At the bottom outlet of a drone's spray tank, a flat plate is drawn against the end of a threaded neck by an M42 x 2 union nut, and this part seals the joint. On the neck's axis, the neck's land runs from 35 to 39.2 mm diameter round a 32 mm bore, the plate is flat out to 39.4 mm, and the two faces stand 1.6 mm apart when the nut is tight; beside them the nut's thread ends in a relief 43.4 mm across. It meets crop chemicals at about 0.05 bar, is opened often to clean a strainer, must not drop out of the loosened nut, and 200 are needed a year.

Two flat faces and low pressure need only a flat ring, die-cut from sheet without a mould. FKM is chosen for its resistance to the solvents in crop chemicals.

At 2 mm thick it is squeezed to 1.6, or 20%, when the nut is home. The bore matches the neck's 32 mm, so the flow is not narrowed and the whole land is covered. The outside is 43 mm: larger than the 42 mm thread, smaller than the 43.4 mm relief. It is pushed past the thread once, springs out behind it, and stays in the nut while the strainer is cleaned.

The part in CadQuery (millimetres):

```python
"""Outlet gasket."""

import cadquery as cq

thread = 42
bore = 32
gasket = 2


def ring(bore, outside, z, height):
    return (
        cq.Workplane("XY", origin=(0, 0, z))
        .circle(outside / 2)
        .circle(bore / 2)
        .extrude(height)
    )


def gasket_sizes(bore, thread):
    """Bore and outside; the rim springs out behind the union nut's thread."""
    return bore, thread + 1


result = ring(*gasket_sizes(bore, thread), -gasket, gasket)
```
